Stones must not fly out of the front of the cutting deck, yet standing grass has to get in. We need a curtain below the hood's front edge.

Heights are from the lowest point of the knife circle. The hood's front face is vertical, ends at 50 and lies between two end plates 770 mm apart. A steel strip, 720 × 20 mm, clamps the curtain against this face with five M5 screws at height 65, spaced 170 mm from the middle outward.

Knife tips run at 47 m/s, and what they throw can arrive at that speed. The curtain drags over grass, stones and wet soil for hours, in sun and frost. The fitters should be able to change it with simple hand tools. Plan for 300 a year plus spares.

Steel or hard plastic would flatten the grass before the knives reach it, and a stone would bend or crack it. Natural rubber gives way to grass, swings back and resists tearing. Sun and ozone crack it if it is unprotected, so the sheet must be a black outdoor grade with antiozonant. A plain 3 mm sheet is enough to work with, and a steel-rule die cuts outline and holes in one stroke.

The flap is 754 mm wide, which leaves 8 mm to each end plate so that it swings without rubbing. It is 70 mm high. Its upper edge stands 10 mm above the screws, level with the clamping strip, and its lower edge hangs 5 mm above the knives' lowest point. So 45 mm hang free below the hood.

Five 5.5 mm holes match the screws. The outline has no slits, where a tear could start, and its corners are rounded to 3 mm. Whether 3 mm stops the worst stones is to be tested.

CAD program (CadQuery, mm):

```python
"""Flap. x runs across from the middle, y up from the screws' line (height 65 in the brief), z forward from the hood's face."""

import cadquery as cq

CLEAR = {3: 3.4, 4: 4.5, 5: 5.5, 6: 6.6, 8: 9, 10: 11}

HOOD_X = 385
FLAP_SCREWS = range(-340, 341, 170)
FLAP_T = 3
FLAP_H = 70
STRIP_H = 20

result = (
    cq.Workplane("XY")
    .center(0, STRIP_H / 2 - FLAP_H / 2)
    .rect(2 * HOOD_X - 16, FLAP_H)
    .extrude(FLAP_T)
    .edges("|Z")
    .fillet(3)
    .cut(
        cq.Workplane("XY")
        .pushPoints([(x, 0) for x in FLAP_SCREWS])
        .circle(CLEAR[5] / 2)
        .extrude(FLAP_T)
    )
)
```
